This is the lowest plate of a small racing quadcopter: it clamps four arms from below and carries the battery. From its centre, with the nose toward -y, M3 screws rise through it at (±15.25, ±15.25), (±15, -30), (±10, 30), (±20.3, -36.1) and (±20.2, 34.0), and they also locate the arms. M2 screw heads up to 4 mm across must pass at (±10, ±10) to reach the plate above. A 15 mm strap wraps over it near y = -1, between the arm roots, and pulls down with 24 N; the pack's cushion is stuck underneath. A knock at an arm's end lifts 50 N at y = -98, shared with a like plate 8 mm above, centre to centre. It lives outdoors, and 500 are needed a year.

The plate has to locate twelve screws and take a strap pull across its middle. I rout it from 2 mm phenolic laminate. Between the screw rows, 30.5 mm apart, the pull gives 24 x 30.5 / 4 = 183 N mm. About 15.6 mm of width is left beside the two windows, so the stress is 183 / (15.6 x 2² / 6) = 18 MPa. The knock puts 50 x 98 / 8 = 613 N along the plate, or another 20 MPa. That leaves room for twist, which is to be tested.

The sides narrow to 27.2 mm, with just over 15 mm of straight edge, so the strap cannot wander. The outline has a 0.3 mm chamfer on both faces; the strap bends over the upper one. The M3 holes are 3.1 mm for a close fit, with 0.3 mm lead-ins on the underside, where the screws enter. The four 4.2 mm holes let the M2 heads through.

CAD program (CadQuery, mm):

```python
"""Bottom plate."""

import math
import cadquery as cq

PLATE_T = 2
FRONT_MOTOR, FRONT_SWEEP, FRONT_CLAMP_REACH = (65, -84), -47, 65.5  # takes propellers up to 127, whose tips pass 3 apart; 5.1-inch ones do not fit
REAR_MOTOR, REAR_SWEEP, REAR_CLAMP_REACH = (76.5, 78), 38, 71.5  # keeps the clamp screw's centre at least 4.5 from the plate's edge
FRONT_POST = (15, -30)
REAR_POST = (10, 30)
STACK_PITCH = 30.5  # standard flight controller pattern, M3
MINI_PITCH = 20  # standard mini stack pattern, M2
FRONT_STACK = (STACK_PITCH / 2, -STACK_PITCH / 2)
REAR_STACK = (STACK_PITCH / 2, STACK_PITCH / 2)
M3_FIT = 3.1  # where the screws also locate the arms
LEAD_IN = 0.3
MINI_ACCESS_D = 4.2  # lets an M2 head through the bottom plate
PLATE_CHAMFER = 0.3
FRONT_CROTCH_Y = -28.8
REAR_CROTCH_Y = 31
STRAP_WAIST_X = 13.6  # a 15 mm battery strap passes between the plates here
FRONT_FORK = [(2.2, FRONT_CROTCH_Y, 3), (6, -33.5, 8), (11.7, -37.2, 20)]
REAR_FORK = [(2.4, REAR_CROTCH_Y, 3.5), (6, 35, 4), (13.5, 36, 6)]
PLATE_FLANK = [(23.3, -46.8, 0.8), (25.8, -33.7, 2), (19, -20, 5), (20.2, -13.5, 4), (16.8, -10.6, 3),
               (STRAP_WAIST_X, -10, 2), (STRAP_WAIST_X, 8.2, 2), (19.4, 10, 2), (19.6, 18.5, 8), (25.4, 29.8, 2), (23.3, 43.6, 0.8), *REAR_FORK[::-1]]
BOTTOM_WINDOW = [(2, -6, 1.5), (8.5, 0, 1.5), (2, 6, 1.5)]


def step(point, angle, distance):
    return (point[0] + distance * math.cos(math.radians(angle)), point[1] + distance * math.sin(math.radians(angle)))


def both_sides(*points):
    return [(side * x, y) for x, y in points for side in (1, -1)]


def symmetric(half):
    """The corners of a whole outline from those of its right half."""
    return half + [(-x, y, r) for x, y, r in reversed(half) if x]


def outline(corners):
    """A closed wire of straight lines from corner to corner, each corner rounded by its own radius."""
    bends = []
    for before, (x, y, r), after in zip(corners[-1:] + corners[:-1], corners, corners[1:] + corners[:1]):
        at = cq.Vector(x, y)
        a, b = (cq.Vector(before[:2]) - at).normalized(), (cq.Vector(after[:2]) - at).normalized()
        half = math.acos(a.dot(b)) / 2
        bends.append((at + a * (r / math.tan(half)), at + (a + b).normalized() * (r / math.sin(half) - r), at + b * (r / math.tan(half))))
    last = bends[-1][2]
    wire = cq.Workplane("XY").moveTo(last.x, last.y)
    for start, middle, end in bends:
        wire = wire.lineTo(start.x, start.y).threePointArc(middle, end)
    return wire.close()


def under(points):
    """Places on an underside, as seen from below with x kept."""
    return [(x, -y) for x, y in points]


FRONT_CLAMP = step(FRONT_MOTOR, FRONT_SWEEP, -FRONT_CLAMP_REACH)
REAR_CLAMP = step(REAR_MOTOR, REAR_SWEEP, -REAR_CLAMP_REACH)
CLAMPS = both_sides(FRONT_CLAMP, REAR_CLAMP)
POSTS = both_sides(FRONT_POST, REAR_POST)
STACK = both_sides(FRONT_STACK, REAR_STACK)
MINI_STACK = both_sides((MINI_PITCH / 2, -MINI_PITCH / 2), (MINI_PITCH / 2, MINI_PITCH / 2))
FIT_MOUTH_D = M3_FIT + 2 * LEAD_IN
BOTTOM_CORNERS = symmetric(FRONT_FORK + PLATE_FLANK)
BOTTOM_WINDOWS = [[(side * x, y, r) for x, y, r in BOTTOM_WINDOW] for side in (1, -1)]

part = outline(BOTTOM_CORNERS).extrude(PLATE_T)
part = part.faces("<Z or >Z").edges().chamfer(PLATE_CHAMFER)  # the strap bends over the upper edge
for window in BOTTOM_WINDOWS:
    part = part.cut(outline(window).extrude(PLATE_T))
part = (
    part.faces("<Z").workplane(origin=(0, 0, 0))
    .pushPoints(under(CLAMPS + POSTS + STACK))
    .cskHole(M3_FIT, FIT_MOUTH_D, 90)
)
part = (
    part.faces(">Z").workplane(origin=(0, 0, 0))
    .pushPoints(MINI_STACK)
    .hole(MINI_ACCESS_D)
)

result = part
```
